- The tip of a combat robot's scooping prong. It must slip under an opponent's edge hanging 10 mm above a flat steel floor, and not catch on sheet joints.
- Datum: floor for height; front edge of the prong's sloping top for length; robot centreline for width.
- Prong top: 2 mm steel falling forward at 42°, its upper front edge 22 mm above the floor.
- Width available at the prong's end: 138 to 167 mm from the centreline.
- Behind it: a 6 mm strut, 140 to 146 mm from the centreline, takes the blow into the frame and is welded to the nose's back.
- Blow: the 98 kg robot running into something solid at 4.2 m/s, 0.86 kJ.
- At rest it must not touch the floor.
- Yearly need: two.

A sheet edge would curl at the first hit, so the tip is solid. I turn it from 24 mm S355 bar, which fits the 29 mm of width and welds readily to top and strut. It is 28 mm long, tapering from a 2 mm land at the back to a rounded end of 8 mm radius.

The axis dips 30° from the end of the slope. Left whole, the rounded end would reach below the floor, so the underside is ground to a flat sole, parallel to the floor and 2 mm above it. That leaves the foremost point under 4 mm high. A 10 mm edge meets the taper just above the curve and is led upward, and a sheet joint less than 2 mm high passes beneath the sole.

The back stays flat and square to the axis, so the strut bears on solid steel, toward its inner side. Turning gives the whole form except the sole.

CAD program (FreeCAD, mm):

```python
"""Prong nose.

Drawn about its own axis: the origin is the middle of its back, z runs toward the tip, plus y is its upper side.
On the robot that axis dips by NOSE_DIP. TOE and NOSE_AT are places on the robot: rearward from the rear end of the prong's top, and up from the floor.
"""

import math
import FreeCAD as App
import Part
from FreeCAD import Vector


def sin(degrees):
    return math.sin(math.radians(degrees))


def cos(degrees):
    return math.cos(math.radians(degrees))


def tan(degrees):
    return math.tan(math.radians(degrees))


def polar(radius, degrees, centre=(0, 0)):
    return centre[0] + radius * cos(degrees), centre[1] + radius * sin(degrees)


THIN = 2
DECK_Z = 365
ARMOUR = THIN  # walls and prongs
UNDER_DECK = DECK_Z - THIN
PRONG_L = 380
PRONG_SLOPE = 42
PRONG_END_Z = UNDER_DECK - PRONG_L * tan(PRONG_SLOPE)
TOE = polar(ARMOUR, 90 + PRONG_SLOPE, (-PRONG_L, PRONG_END_Z))  # the front edge of a prong's top
NOSE_D = 24
NOSE_L = 28
NOSE_R = 8
NOSE_DIP = 30
NOSE_SOLE = 2
NOSE_LAND, NOSE_SHOULDER = 2, polar(NOSE_R, 13, (0, NOSE_L - NOSE_R))
NOSE_AT = polar(NOSE_D / 2 - ARMOUR, NOSE_DIP - 90, TOE)  # the middle of its back
NOSE_HEEL = (NOSE_AT[1] - NOSE_SOLE) / cos(NOSE_DIP)  # so far under that middle the sole meets the back's plane

tip = Vector(0, 0, NOSE_L)
shoulder = Vector(NOSE_SHOULDER[0], 0, NOSE_SHOULDER[1])
on_arc = polar(NOSE_R, 45, (0, NOSE_L - NOSE_R))
outline = Part.makePolygon([
    tip,
    Vector(0, 0, 0),
    Vector(NOSE_D / 2, 0, 0),
    Vector(NOSE_D / 2, 0, NOSE_LAND),
    shoulder,
])
arc = Part.Arc(shoulder, Vector(on_arc[0], 0, on_arc[1]), tip).toShape()
profile = Part.Face(Part.Wire(outline.Edges + [arc]))
nose = profile.revolve(Vector(0, 0, 0), Vector(0, 0, 1), 360)

# the sole
size = 4 * NOSE_L
below = Part.makeBox(size, size, size, Vector(-size / 2, -size / 2, -size))
below.Placement = App.Placement(
    Vector(0, -NOSE_HEEL, 0),
    App.Rotation(Vector(0, 0, 1), Vector(0, cos(NOSE_DIP), -sin(NOSE_DIP))),
)
nose = nose.cut(below)

result = nose
Part.show(result)
```
